A welding positioner's tailstock stands on a floor frame, and this part joins the two. The frame offers two level steel rails, each 50 mm wide and 700 mm apart over their outer faces. The stand's foot measures 400 mm along the rails and 700 mm across. From the stand's centre, with x along the rails, it is held by ten M16 screws at (±165, ±100), (±165, ±300) and (0, ±300), in slots 18 mm wide and 38 mm long across the rails; each screw reaches 17 mm below the foot. Between the rails, and level with them, run two cross members 50 mm wide, centred on x = ±175. About 4 kN comes down through a column of 250 × 400 mm, centred on the foot. Indoor use with weld spatter; 100 a year.

The deck has to bridge 600 mm between the rails and give the stand its threads. I use 20 mm S235 plate, 400 × 700 mm, laser-cut and welded to the rails. At 20 mm the M16 screws get 17 mm of thread, a little over one diameter, with no nuts to reach underneath.

A 200 × 340 mm window with 30 mm corners takes out about 10.5 kg. It lies inside the column's walls, so the load comes down on solid plate. Two strips of 100 mm remain beside it. Even with all 4 kN at mid-span and no help from the cross members, they see 4,000 × 600/4 over 13,300 mm³, or 45 MPa.

The ten threads are drilled and tapped in the loose plate. Once it is welded on, they all lie over the rails or the cross members, where drill and tap have no free way out. The foot's slots take up the distortion: 1 mm each way along the rails and 11 mm across. The welds stay off the rails' inner edges, which six of the holes straddle. Both faces have 0.5 mm chamfers for handling and paint. Two 6.6 mm holes hold the plate on the router while these are cut.

The part in CadQuery (millimetres):

```python
"""Tail deck."""

import cadquery as cq

EDGE_BREAK = 0.5  # on the cut edges of the large plates
CLEAR = {3: 3.4, 4: 4.5, 5: 5.5, 6: 6.6, 8: 9, 10: 11, 12: 13.5, 16: 18, 20: 22}


def grid(xs, ys):
    return [(x, y) for x in xs for y in ys]


PLATE_T = 20
DECK_HOLD_HOLES = grid((0,), (-220, 220))
BED_W = 700
TAIL_W = 400
TAIL_SLOTS = grid((-165, 165), (-300, -100, 100, 300)) + grid((0,), (-300, 300))


def oblong(w, h, r):
    return cq.Workplane("XY").rect(w, h).extrude(PLATE_T).edges("|Z").fillet(r)


def break_edges(plate):
    """Chamfers the edges of both faces of a plate."""
    return plate.faces("|Z").edges().chamfer(EDGE_BREAK)


width = TAIL_W
taps = TAIL_SLOTS

deck = oblong(width, BED_W, 2).cut(oblong(200, 340, 30))
deck = (
    break_edges(deck)
    .faces(">Z")
    .workplane(origin=(0, 0, PLATE_T))
    .pushPoints(DECK_HOLD_HOLES)
    .hole(CLEAR[6])
    .pushPoints(taps)
    .hole(16)
)

result = deck
```
